- Holds a drone's sensor and slides 60 mm up and down with it.
- Datum: centre of the sensor's mounting plane; x aft, y right, z up.
- Rail blocks: faces at y ±50, centred at z 18; x 14 on the right, -14 on the left. Each has four M2 threads, 12 x 8 mm apart.
- Drive lug on top: two M2.5 screws at x ±8.
- Sensor: 200 x 100 x 100 mm, 2 kg, below the plane. 4 mm pins at x ±68, y -21; M4 side screws at z -87, x -12 on the right and 12 on the left, from captive screws needing 6.4 mm holes.
- Small sensors: M4 nuts, needing 5.4 mm holes, at x ±68, y ±36.
- Connector at x 68: 9 x 14 mm opening, screws at y ±11.
- Screws above must be reached from below at x -48 and 31, y ±30, and so must a servo lead's coupler, 24 x 8 mm, at x 38, y 18.
- 3 g gusts, damp. 100 a year.

One piece has to reach up to the rail blocks and down the sensor's sides. Bent sheet does both without joints. 5052-H32 at 1.5 mm takes the tight bends and resists damp.

The base is 156 x 100 mm. Flanges 8 mm high stiffen its long edges and rise to 26 mm ears at the blocks. Each leg hangs beside an ear, not below it, so flange and leg are cut from different lengths of the same edge. Round-ended 2 mm reliefs part them, so that neither bend tears the other.

The legs' inner faces are 102 mm apart, which leaves 1 mm on each side of the sensor. At 3 g each leg pulls 29 N. It is strained most where its 16 mm strip leaves the base: 29 N x 7 mm / 6 mm³ = 34 MPa. The pins take the fore-and-aft load.

Four 36 x 33 mm windows save weight and let a driver through to the screws above.

CAD program (build123d, mm):

```python
"""Payload carrier."""

from build123d import *

BAY_WIDTH = 100
PAYLOAD_HOLES, PAYLOAD_SOCKET_X, PAYLOAD_SOCKET_HOLES = (136, 72), 68, [(0, -11), (0, 11)]  # M4, for a small payload's own screws
PAYLOAD_PINS, LEG_X, LEG_Y, LEG_WIDTH, LEG_SCREW, LEG_HOLE = [(-68, -21), (68, -21)], 12, BAY_WIDTH / 2 + 1, 16, 87, 6.4
CARRIER_Z, CARRIER_LENGTH, CARRIER_THICK, CARRIER_LIP, CARRIER_EAR = 124, 156, 1.5, 8, 26
RAIL_STAGGER = 14
BLOCK_Z, BLOCK_HOLES = 142, (12, 8)  # MGN7C block
X = Vector(1, 0, 0)
Y = Vector(0, 1, 0)
CUT, KEEP = Mode.SUBTRACT, Mode.INTERSECT


def rod(d, start, end):
    way = Vector(end) - Vector(start)
    return Solid.make_cylinder(d / 2, way.length, Plane(start, z_dir=way))


def across(outline, y0, y1):
    """A side view (x, z), drawn out from y0 to y1."""
    return Solid.extrude(Face(Wire.make_polygon([(x, y0, z) for x, z in outline])), (0, y1 - y0, 0))


def facing(at, z, x=None):
    """The place of a piece whose z axis points that way."""
    return Location(Plane(at, x_dir=x, z_dir=z))


def corners(length, width):
    return [(i * length / 2, j * width / 2) for i in (-1, 1) for j in (-1, 1)]


def carrier_cutouts():
    with BuildSketch() as cutouts:
        with Locations(corners(80, 49)):  # the screws and the servo's coupler above are reached through these
            RectangleRounded(36, 33, 6)
        with Locations(PAYLOAD_PINS):
            Circle(2)
        with Locations(corners(*PAYLOAD_HOLES)):  # for self-clinching nuts
            Circle(2.7)
        with Locations((PAYLOAD_SOCKET_X, 0)):
            RectangleRounded(9, 14, 1)
            with Locations(PAYLOAD_SOCKET_HOLES):
                Circle(1.45)
    return cutouts.sketch


def carrier_flange(side):
    """The side view of a flange, from the carrier's underside up."""
    half, ear = CARRIER_LENGTH / 2, side * RAIL_STAGGER
    return [(-half, 0), (half, 0), (half, CARRIER_LIP), (ear + 12, CARRIER_LIP), (ear + 10, CARRIER_EAR), (ear - 10, CARRIER_EAR), (ear - 12, CARRIER_LIP), (-half, CARRIER_LIP)]


RELIEF = 2  # between a leg and the flange on either hand of it
RELIEF_Y = BAY_WIDTH / 2 - 2 * CARRIER_THICK - RELIEF / 2


def leg_notch():
    """Clears the right flange for its leg, with a round-ended relief on either hand."""
    with BuildSketch() as notch:
        with Locations((-LEG_X, RELIEF_Y)):
            Rectangle(LEG_WIDTH + 2 * RELIEF, 40, align=(Align.CENTER, Align.MIN))
            with GridLocations(LEG_WIDTH + RELIEF, 0, 2, 1):
                Circle(RELIEF / 2)
    return notch.sketch


def leg_sketch(start):
    """y runs down the leg, from the carrier's underside."""
    with BuildSketch() as leg:
        with Locations((0, start)):
            Rectangle(LEG_WIDTH, LEG_SCREW - start, align=(Align.CENTER, Align.MIN))
        with Locations((0, LEG_SCREW)):
            Circle(LEG_WIDTH / 2)
            Circle(LEG_HOLE / 2, mode=CUT)
        with Locations((0, LEG_SCREW / 2)):
            SlotOverall(LEG_SCREW - 26, LEG_WIDTH / 2, rotation=90, mode=CUT)
    return leg.sketch


def block_holes(side):
    return [(side * RAIL_STAGGER + x, BLOCK_Z - CARRIER_Z + z) for x, z in corners(*BLOCK_HOLES)]


LUG_SCREWS = (-8, 8)


def carrier_leg():
    """The right leg, with the bend that it hangs from."""
    t = CARRIER_THICK
    with BuildPart() as leg:
        with BuildSketch(Plane.YZ.offset(-LEG_X)):
            with Locations((LEG_Y - t, -t)):
                Circle(2 * t)
                Circle(t, mode=CUT)
                Rectangle(2 * t, 2 * t, align=(Align.MIN, Align.MIN), mode=KEEP)
            with Locations((RELIEF_Y, 0)):
                Rectangle(LEG_Y - t - RELIEF_Y, t, align=(Align.MIN, Align.MIN))
        extrude(amount=LEG_WIDTH / 2, both=True)
        extrude(facing((-LEG_X, LEG_Y, 0), Y, X) * leg_sketch(t), t, dir=(0, 1, 0))
    return leg.part


with BuildPart() as carrier:
    with BuildSketch(Plane.YZ):
        with Locations((0, 30)):
            RectangleRounded(BAY_WIDTH, 60, 2 * CARRIER_THICK)
            RectangleRounded(BAY_WIDTH - 2 * CARRIER_THICK, 60 - 2 * CARRIER_THICK, CARRIER_THICK, mode=CUT)
    extrude(amount=CARRIER_LENGTH / 2, both=True)
    add(across(carrier_flange(-1), -BAY_WIDTH, 0) + across(carrier_flange(1), 0, BAY_WIDTH), mode=KEEP)
    for turn in (Rot(0, 0, 0), Rot(0, 0, 180)):
        extrude(turn * leg_notch(), CARRIER_EAR, dir=(0, 0, 1), mode=CUT)
        add(turn * carrier_leg())
    extrude(carrier_cutouts(), CARRIER_THICK, dir=(0, 0, 1), mode=CUT)
    add([rod(2.4, (x, s * BAY_WIDTH / 4, z), (x, s * BAY_WIDTH, z)) for s in (-1, 1) for x, z in block_holes(s)], mode=CUT)
    add([rod(2.9, (x, 0, 0), (x, 0, CARRIER_THICK)) for x in LUG_SCREWS], mode=CUT)

result = carrier.part
```
